A bench furnace of 10.4 kg with its charge stands on this cover, which closes the control box from below and lets cooling air in to a 9 W heat sink on the rear wall. From the centre of the box, it screws up against two lips with M4 threads at (±60, ±109) mm, between side walls 217.6 mm apart that hang 2 mm lower than the lips; the box is 240 mm deep outside. Four rubber feet, 26 mm across with M4 screws, go under it near its corners, mains parts above it must stay out of a finger's reach, and 3,000 are made a year.

The cover has to carry weight, breathe and come off for service. A flat sheet does all three: 1.2 mm DC01, turret punched and powder coated, with no bends.

- At 216 mm wide it has 0.8 mm of play to each side wall. The walls hang 2 mm below the lips, so they hide its edge. It is 235 mm long and stops short of the box's front and rear faces.
- The feet sit at (±85, ±92), close to the corners, for a wide stance. Their 5.4 mm holes take M4 clinch nuts, so a foot can be changed from outside.
- Two rows of 13 slots, 40 × 4 mm, open about 4,070 mm². The rear row ends just in front of the heat sink. At 4 mm wide they keep fingers out.
- Four 4.5 mm holes clear the M4 screws.

CAD program (build123d, mm):

```python
"""Bottom panel."""

from build123d import *

SHEET = 1.2
BEND = 2 * SHEET  # here only the depth of the hole cuts, ample for the sheet
CLEAR = {3: 3.4, 4: 4.5}  # clearance holes for M3 and M4
CLINCH = {3: 4.2, 4: 5.4}  # holes for self-clinching nuts
VENT_L, VENT_W, VENT_PITCH = 40, 4, 10
FLOOR_VENTS = [(VENT_PITCH * i, y) for y in (-50, 65) for i in range(-6, 7)]
PANEL_W, PANEL_D = 216, 235
PANEL_SCREWS = [(x, y) for x in (-60, 60) for y in (-109, 109)]
FEET = [(x, y) for x in (-85, 85) for y in (-92, 92)]


def holes(face, spots, d):
    with Locations(face), Locations(*spots):
        Hole(d / 2, BEND)


with BuildPart() as panel:
    with BuildSketch():
        Rectangle(PANEL_W, PANEL_D)
        with Locations(*FLOOR_VENTS):
            SlotOverall(VENT_L, VENT_W, rotation=90, mode=Mode.SUBTRACT)
    extrude(amount=SHEET)
    holes(Plane.XY, PANEL_SCREWS, CLEAR[4])
    holes(Plane.XY, FEET, CLINCH[4])

result = panel.part
```
